Please design the corner leg of a floor stand that carries a heavy robot arm. Heights are from the floor, distances from the stand's centre.

- The leg stands on a foot plate whose top is at 30 mm, and carries a top plate whose underside is at 470.
- Its axis lies 500 mm out in both directions. The top plate's edges are at 550.
- Two 100 mm square beams end against its inner sides, 450 mm out, centred on the leg, between heights 370 and 470.
- Under each beam a 10 mm gusset runs down the middle of that side to height 145.

All these neighbours are mild steel.

At worst the leg takes 40 kN down or 25 kN up, together with 6.5 kN sideways, square to the stand's diagonal through the leg. It may shorten by no more than 0.05 mm, since the arm magnifies any tilt. The hall is dry. We need 600 a year.

The neighbours leave 470 - 30 = 440 mm of height, so the leg is a 440 mm length of square tube with plain sawn ends. It is S235, which welds readily to the mild steel around it.

A 100 mm width lets each beam end land on a full face, and brings the outer sides flush with the top plate's edges at 550.

The wall is 8 mm, which gives about 2,900 mm² of steel. Under 40 kN that is 14 MPa, and the leg shortens by 40,000 x 440 / (2,900 x 210,000) = 0.03 mm, inside the limit.

The side force acts over the 340 mm between foot plate and beam. Even without the gusset's help it bends the foot with 2.2 kN m, about 37 MPa at the tube's corner. The sum of some 51 MPa is far below the steel's 235, so stiffness governs.

There are no holes or end caps: the plates close both ends once welded.

The part in CadQuery (millimetres):

```python
"""Pedestal leg, upright. The origin is on its axis at its lower end, 30 mm above the floor."""

import cadquery as cq

PEDESTAL_HEIGHT = 500
PEDESTAL_PLATE = 30
POST, POST_WALL, POST_RADIUS = 100, 8, 6
length = PEDESTAL_HEIGHT - 2 * PEDESTAL_PLATE

result = (
    cq.Workplane("XY")
    .rect(POST, POST)
    .extrude(length)
    .edges("|Z")
    .fillet(POST_RADIUS)
    .cut(
        cq.Workplane("XY")
        .rect(POST - 2 * POST_WALL, POST - 2 * POST_WALL)
        .extrude(length)
    )
)
```
